Design the hinged nose of a police vehicle toy. It lies on the bonnet and drops by itself in front of the chest when the body rises. Positions are (back, up) from its pivot axis; widths are from the centre plane.
- Pivots: on each flank, whose face is at width 49, a bush 6 mm in diameter and 3 mm long under an 8 mm washer head.
- Swing: 53 degrees, front downward, between two 4 mm studs on each flank at (3.2, 15.3) and (-17.2, -5.2).
- Rests: a fin on each foot, widths 62.4 to 66, with its flat top at height 28.8 from -33 to -23. The fins sink away as the body rises.
- Bonnet below: from (-36, 18) through (-27, 28.5) to (-10, 33.4).
- A child may press 50 N on the hood's front edge, 68 mm ahead of the pivot.
- It should look like a working vehicle's front, winch included.
- 60,000 a year.

Hood, cheeks, pegs and winch are one ABS moulding with walls of about 2 mm, drawn upward. Only the pivot holes lie across the draw, and a slide on each side forms them.

A cheek runs down each flank to a 6.3 mm hole, and its draft thins it from 2.4 mm at the top to 1.5 mm there. On the 3 mm bush that leaves 1.5 mm of end play, so the screws clamp the bushes and not the nose. The cheeks' edges meet the studs at both ends of the swing.

Two 5.5 mm pegs reach out over the fins, 27 mm ahead of the pivot. When the fins sink, the nose follows by its weight. The 50 N at the front edge becomes 50 x 68 / 27 = 126 N on the pegs, 63 N each. With 9.2 mm of lever that is about 35 MPa at the root, close to the limit of ABS, so it must be tested. A 2 mm beam under the hood ties peg to peg.

The part in CadQuery (millimetres):

```python
"""Nose, lying on the bonnet.

x runs across from the centre plane, y to the rear, z up. The pivot axis lies at y = 110, z = 62; side outlines are (y, z).
"""

from math import atan2, cos, degrees, pi, radians, sin, tan
import cadquery as cq

WALL = 1.8
DRAFT = 1
RIB_DRAFT = 0.6
PLAY = 0.3  # on the diameter of a moulded bearing
STUD = 6  # diameter of the pivot bushes
NOSE_PIVOT = (110, 62)
FLANK = 49
NOSE_HALF = 46
NOSE = [(42.3, 67.5), (42.6, 78.5, 4), (48, 84, 6), (78, 99.8, 6), (92, 100.8)]
NOSE_RAIL = [(40.2, 68.5), (40.5, 80, 4), (46.5, 86, 6), (79, 102.8, 6), (101, 108.6)]
NOSE_HORN = [*NOSE[:4], (100, 106.8)]
NOSE_SECTIONS = [(0, NOSE), (21, NOSE), (30, NOSE_HORN), (36.5, NOSE_HORN), (38.5, NOSE_RAIL), (NOSE_HALF + 1, NOSE_RAIL)]
NOSE_SIDE = [(41.2, 69), (48, 69), (58, 81), (74, 93.5), (81.4, 93.5), (81.4, 102.2), (79, 101.6), (47, 84.6), (41.3, 79)]
NOSE_SHOULDER, SHOULDER_OUT = [(80, 102.6), (101, 108.2)], 56
PEG, PEG_D, PEG_OUT = (83, 93.5), 5.5, 68
PEG_ROOT = [(45, 93.5), (55, 93.5), (55, 96.6), (46.6, 102.4), (45, 102.4)]  # it carries the peg in under the shoulder
NOSE_BEAM, NOSE_BEAM_T = [(0, 92.3), (48, 92.3), (48, 100), (45, 102.2), (38.5, 102.2), (36.5, 99.8), (30, 99.8), (21, 99.2), (0, 99.2)], 2  # from peg to peg
CHEEK_X = 49.4
CHEEK_T = 2.4
CHEEK = [(89, 92), (103.3, 60), (106, 56), (111, 55), (115.5, 57.5), (117, 62), (116.5, 64.5), (103, 96), (101.2, 101.5), (101, 104.9), (88, 101.4)]
WINCH = [(37.5, 67.5), (37.8, 86.5, 9), (56, 88), (58, 67.5)]
WINCH_HALF, WINCH_TURNS = 11, 12
WINCH_CORE = [(39.8, 60), (40.1, 84.2, 7), (52, 85), (53, 60)]
WINCH_CHEEK = [(37, 64), (35.8, 68), (36.1, 84), (41, 89), (58, 90.5), (60, 88), (46, 76), (43, 64)]
NOSE_TABS, NOSE_TAB = (-25, 0, 25), [(7.5, 8.2), (9.5, 12.6)]  # on the front slope
NOSE_PLATE, NOSE_SEAM = (-36, 36, 13.2, 33), (20, 35.5, 1.8, 3)
HORN_RECESS = [(28.5, 8), (35.8, 8), (35.8, 16), (31, 13.5)]
WINCH_VENTS, WINCH_VENT_Z = (12, 13.6, 15.2), 77  # they run out at the top


def rect(u0, u1, v0, v1):
    return [(u0, v0), (u1, v0), (u1, v1), (u0, v1)]


def whole(half):
    """A symmetric outline from its right half."""
    return half + [(-u, v) for u, v in reversed(half)]


def shifted(points, by):
    """The line that runs alongside, so far to the left."""
    result = []
    for i, p in enumerate(points):
        before = points[i - 1] if i else None
        after = points[i + 1] if i < len(points) - 1 else None
        ways = [atan2(b[1] - a[1], b[0] - a[0]) for a, b in ((before, p), (p, after)) if a and b]
        bend = atan2(sin(ways[-1] - ways[0]), cos(ways[-1] - ways[0]))
        reach, way = by / cos(bend / 2), ways[0] + bend / 2
        radius = max(p[2] - (by if bend > 0 else -by), 0.5) if len(p) > 2 and p[2] else 0
        result.append((p[0] - reach * sin(way), p[1] + reach * cos(way), radius))
    return result


def strip(path, width):
    """A band along the right of a path."""
    return shifted(path, 0) + shifted(path, -width)[::-1]


def height(line, y):
    """Where a straight line through two points stands at y."""
    (y0, z0, *_), (y1, z1, *_) = line
    return z0 + (z1 - z0) * (y - y0) / (y1 - y0)


def slope(line):
    """A sketch plane on a side line, facing up, with its origin at the line's start."""
    (y0, z0, *_), (y1, z1, *_) = line
    return cq.Plane((0, y0, z0), (1, 0, 0), (0, z0 - z1, y1 - y0))


def within(x, z):
    """All on the inner side of a plane through (x, z), which leans in by the draft as it rises."""
    plane = cq.Plane((x, 0, z), (0, 1, 0), (1, 0, tan(radians(DRAFT))))
    return cq.Workplane(plane).rect(400, 400).extrude(-100)


def draw(plane, offset, outline):
    """A closed outline; the third number of a corner is its radius."""
    path = cq.Workplane(plane).workplane(offset=offset).moveTo(*outline[0][:2])
    for before, point, after in zip(outline, outline[1:], outline[2:] + outline[:1]):
        if len(point) > 2 and point[2]:
            corner, radius = cq.Vector(*point[:2]), point[2]
            back = (cq.Vector(*before[:2]) - corner).normalized()
            ahead = (cq.Vector(*after[:2]) - corner).normalized()
            half = back.getAngle(ahead) / 2
            start = corner + back * (radius / tan(half))
            middle = corner + (back + ahead).normalized() * (radius / sin(half) - radius)
            end = corner + ahead * (radius / tan(half))
            path = path.lineTo(start.x, start.y).threePointArc((middle.x, middle.y), (end.x, end.y))
        else:
            path = path.lineTo(*point[:2])
    return path.close()


def pad(plane, start, end, outline, taper=0):
    """Extrudes an outline from start to end, narrowing by the taper."""
    return draw(plane, start, outline).extrude(end - start, taper=taper)


def loft(wires):
    return cq.Workplane(obj=cq.Solid.makeLoft(wires, True))


# right half of the nose
shell = loft([draw("YZ", x, strip(line, WALL + 0.2)).val() for x, line in NOSE_SECTIONS])
side = pad("YZ", NOSE_HALF - 3, NOSE_HALF + 1, NOSE_SIDE).cut(within(NOSE_HALF - WALL, NOSE_SIDE[2][1]))
shell = shell.union(side).intersect(within(NOSE_HALF, NOSE_SIDE[2][1]))

# shoulder, peg and cheek
shoulder = loft([
    draw("XZ", -y, strip([(NOSE_HALF - 1, z), (NOSE_HALF + 1, z), (SHOULDER_OUT - 0.4, z - 5.5), (SHOULDER_OUT, PEG[1] - 1)], WALL + 0.2)).val()
    for y, z in NOSE_SHOULDER
]).intersect(cq.Workplane("XY", origin=(0, 0, PEG[1])).rect(400, 400).extrude(100))

peg_root = (
    cq.Workplane("XZ", origin=(0, PEG[0], 0)).polyline(PEG_ROOT).close().extrude(PEG_D, both=True)
    .intersect(
        pad("YZ", 0, SHOULDER_OUT, rect(NOSE_SHOULDER[0][0] - 0.3, PEG[0] + PEG_D / 2 + 0.05, PEG[1] - 1, NOSE_RAIL[-1][1]))
        .rotate((0, *PEG), (1, *PEG), -RIB_DRAFT)
    )
)

beam_y = PEG[0] - PEG_D / 2 + 0.2
beam = (
    cq.Workplane("XZ", origin=(0, PEG[0], 0)).polyline(NOSE_BEAM).close().extrude(PEG_D)
    .intersect(pad("XY", NOSE_BEAM[0][1], NOSE_RAIL[-1][1], rect(-1, SHOULDER_OUT, beam_y, beam_y + NOSE_BEAM_T), taper=-RIB_DRAFT))
)

peg_in = PEG_ROOT[0][0] + 2
peg = cq.Workplane("YZ", origin=(peg_in, *PEG)).circle(PEG_D / 2).extrude(PEG_OUT - peg_in).faces(">X").chamfer(0.8)

cheek = pad("YZ", CHEEK_X, CHEEK_X + CHEEK_T, CHEEK).intersect(
    pad("XY", CHEEK[9][1], 50, rect(CHEEK_X, CHEEK_X + CHEEK_T, 80, 125), taper=RIB_DRAFT)
)

shell = (
    shell.union(shoulder).union(peg_root).union(beam).union(peg)
    .cut(pad("XY", PEG[1] - PEG_D / 2, PEG[1] + 0.8, rect(SHOULDER_OUT + 3, PEG_OUT - WALL, PEG[0] - 0.8, PEG[0] + 0.8), taper=DRAFT))
    .union(cheek)
)

# winch drum with its turns of rope, between two brackets
pitch = 2 * WINCH_HALF / WINCH_TURNS
knee = WINCH_HALF + 7 - 1.7
winch = pad("YZ", WINCH_HALF - 1, knee, WINCH_CHEEK).union(
    pad("YZ", knee, WINCH_HALF + 7, WINCH_CHEEK, taper=degrees(atan2(1.2, 1.7)))
)
bracket = rect(WINCH_HALF - 0.6, WINCH_HALF + 6.8, 30, 65)
winch = winch.intersect(
    pad("XY", 67, 60, bracket, taper=DRAFT)
    .union(pad("XY", 67, 69, bracket))
    .union(pad("XY", 69, 95, bracket, taper=DRAFT))
)
for k in range(WINCH_TURNS // 2):
    winch = winch.union(pad("YZ", (k + 0.5) * pitch, k * pitch, WINCH, taper=30))
    winch = winch.union(pad("YZ", (k + 0.5) * pitch, (k + 1) * pitch, WINCH, taper=30))
winch = winch.cut(pad("YZ", 0, WINCH_HALF + 7, [
    (NOSE[0][0] + 1, 50),
    (NOSE[1][0] + 1, NOSE[1][1] - 0.5),
    (NOSE[2][0] + 0.5, NOSE[2][1] - 1),
    (70, height(NOSE[2:4], 70) - 1),
    (70, 50),
]))
core = pad("YZ", 0, WINCH_HALF + 6, WINCH_CORE).intersect(within(WINCH_HALF + 4.5, WINCH_CORE[1][1]))
shell = shell.union(winch).cut(core)
for x in WINCH_VENTS:
    vent = rect(x - 0.5, x + 0.5, WINCH_CHEEK[1][0] - 2, WINCH_CHEEK[2][0] + 0.6)
    shell = shell.cut(pad("XY", WINCH_CHEEK[4][1], WINCH_VENT_Z, vent, taper=RIB_DRAFT))

face = slope(NOSE[2:4])
shell = (
    shell.cut(pad(slope(NOSE_HORN[3:]), 0.1, -0.7, HORN_RECESS, taper=25))
    .cut(pad(face, 0, -0.35, rect(*NOSE_SEAM), taper=35))
    .mirror("YZ", union=True)
)
for x in NOSE_TABS:
    shell = shell.union(pad(face, 0, 0.9, [(x + u, v) for u, v in whole(NOSE_TAB)], taper=35))
shell = shell.cut(pad(face, 0, -0.35, rect(*NOSE_PLATE), taper=35))

pivot = cq.Workplane("YZ").center(*NOSE_PIVOT).circle((STUD + PLAY) / 2).extrude(FLANK + 5, both=True)
result = shell.cut(pivot)
```
